- Carries the rear end of a fixed server slide to the rear rack post, for posts 700 to 800 mm apart.
- Heights are from the chassis wall, lengths from the post faces.
- Front neighbour: a 600 mm rail, 35.7 mm wide at a height of 4.2 mm, with its back at 7.2 mm. Below its widest point its flanks slope inward, at 60° to the chassis wall, and end 32.4 mm apart at a height of 0.8 mm. A central rib rises to 9 mm and is 14.6 mm wide at its base. Its 5 mm slot runs from 379 to 575 mm behind the front post and takes M4 screws from inside. Two 0.35 mm pips stand on the back at 571 mm, 11.5 mm off centre.
- Rear neighbour: a foot of the same section. Rivet holes of 4.1 mm lie 38 mm from the rear post, 10.9 mm off centre, at 7.2 mm height, and 43.5 mm from it on centre, at 9 mm.
- Moment at the joint: 12 N m in the vertical plane.
- Must fit a rack unit, 44.45 mm high, and not touch the chassis.
- 200,000 a year.

The inside of the front rail belongs to the slide, so this rail wraps round it: a C of 1.2 mm S355, 42 mm wide and 266 mm long. Its web rests on the rib at 9 mm. Its lips reach 0.85 mm under the rail's widest point, with 0.1 mm of play, and end 0.8 mm short of the chassis wall.

At 800 mm the overlap is 95 mm, so 12 N m becomes a couple of about 126 N on the lips.

Four M4 threads stand in two pairs, so at least two always lie over the slot. Drawn collars make each thread 2.5 mm long, where the sheet alone gives 1.2 mm.

Two bridges, pressed 1.8 mm inward, bear on the rail's back beside the rib. They snap over the pips, which keeps the rail from sliding off unclamped. Two pits of the same depth reach the foot's back for riveting.

A progressive die forms and taps it. The rail is zinc coated.

CAD program (CadQuery, mm):

```python
"""Rear rail. x = 0 is its rear end, 29.5 mm in front of the rear post's face, and x is negative towards the front post; z = 0 is the chassis wall."""

from math import cos, radians, sin
import cadquery as cq

T, BEND_R = 1.2, 1  # strip and inside radius of all rails
M4 = 4
FLARE, RUNNER, WEB = 60, 4.1, 13.2
BACK = 7.2
RIB_H = 1.8
TAPE_T = 0.2
SIDE_PLAY = 0.2
TIP_PLAY = 0.55
ALONG = cq.Vector(cos(radians(FLARE)), sin(radians(FLARE)))
OUT = cq.Vector(ALONG.y, -ALONG.x)
TIP = cq.Vector(WEB, T) + ALONG * RUNNER
TROUGH = TIP + OUT * (T + TAPE_T + SIDE_PLAY) + ALONG * (TAPE_T + TIP_PLAY)
REAR_W, REAR_Z = 42, BACK + RIB_H
REAR_PLAY, REAR_LIP_Z, REAR_LIP_R = 0.1, 0.8, 1  # lips that hook closely under the troughs and leave no step for the chassis to meet
REAR_LIP_Y = TROUGH.x + (T + (REAR_LIP_Z + T - TROUGH.y) * ALONG.x) / ALONG.y + REAR_PLAY
RIVET_D, RIVET_PLAY = 4, 0.1
RIVET_HOLE = RIVET_D + RIVET_PLAY
REAR_L = 266
REAR_TAP_XS, COLLAR_H = (-132.5, -147, -237.5, -252), 1.3  # two M4 screws through the long slot clamp the length
BRIDGE_X, BRIDGE_Y, BRIDGE_L, BRIDGE_W = -257, 13, 10, 6
FOOT_RIVET_X, PIT_X, PIT_W, PIT_R = -14, -8.5, 6.6, 1  # three rivets: one on a boss of the foot, two in pits of the rear rail
PIT_YS = (-10.9, 10.9)


def block(width, z0, z1):
    """A full-length block, centred across the rail."""
    return cq.Workplane("XY", origin=(-REAR_L, 0, z0)).box(
        REAR_L, width, z1 - z0, centered=(False, True, False)
    )


def hollow(body, form, drop):
    """Makes a solid form on the sheet a pressed one: its other face is the same shape, one thickness off."""
    return body.union(form).cut(form.translate((0, 0, -drop)))


def rounded_square(width, radius):
    return cq.Sketch().rect(width, width).vertices().fillet(radius)


# bent strip, open between the lips
rail = (
    block(REAR_W, REAR_LIP_Z, REAR_Z + T).edges("|X").fillet(BEND_R + T)
    .cut(block(REAR_W - 2 * T, REAR_LIP_Z + T, REAR_Z).edges("|X").fillet(BEND_R))
    .cut(block(2 * REAR_LIP_Y, REAR_LIP_Z - 1, REAR_LIP_Z + T + 1))
)
rail = rail.edges("|Z").edges("<Z").fillet(REAR_LIP_R)

# bridges
bridge = (
    cq.Workplane("XZ", origin=(BRIDGE_X, 0, REAR_Z))
    .polyline([
        (-BRIDGE_L / 2, 0),
        (BRIDGE_L / 2, 0),
        (BRIDGE_L / 2 - RIB_H, -RIB_H),
        (-BRIDGE_L / 2 + RIB_H, -RIB_H),
    ])
    .close()
    .extrude(BRIDGE_W / 2, both=True)
)
for y in (-BRIDGE_Y, BRIDGE_Y):
    rail = hollow(rail, bridge.translate((0, y, 0)), -T)

# rivet pits
pit = (
    cq.Workplane("XY", origin=(PIT_X, 0, REAR_Z))
    .placeSketch(
        rounded_square(PIT_W + 2 * RIB_H, PIT_R + RIB_H),
        rounded_square(PIT_W, PIT_R).moved(cq.Location(cq.Vector(0, 0, -RIB_H))),
    )
    .loft()
)
for y in PIT_YS:
    rail = hollow(rail, pit.translate((0, y, 0)), -T)

# collars and holes
taps = [(x, 0) for x in REAR_TAP_XS]
rivets = [(FOOT_RIVET_X, 0)] + [(PIT_X, y) for y in PIT_YS]
collars = (
    cq.Workplane("XY", origin=(0, 0, REAR_Z + T))
    .pushPoints(taps)
    .circle((M4 + T) / 2)
    .extrude(COLLAR_H)
)
holes_height = REAR_Z + T + COLLAR_H + 1
tap_holes = cq.Workplane("XY").pushPoints(taps).circle(M4 / 2).extrude(holes_height)
rivet_holes = cq.Workplane("XY").pushPoints(rivets).circle(RIVET_HOLE / 2).extrude(holes_height)
rail = rail.union(collars).cut(tap_holes).cut(rivet_holes)

result = rail
```
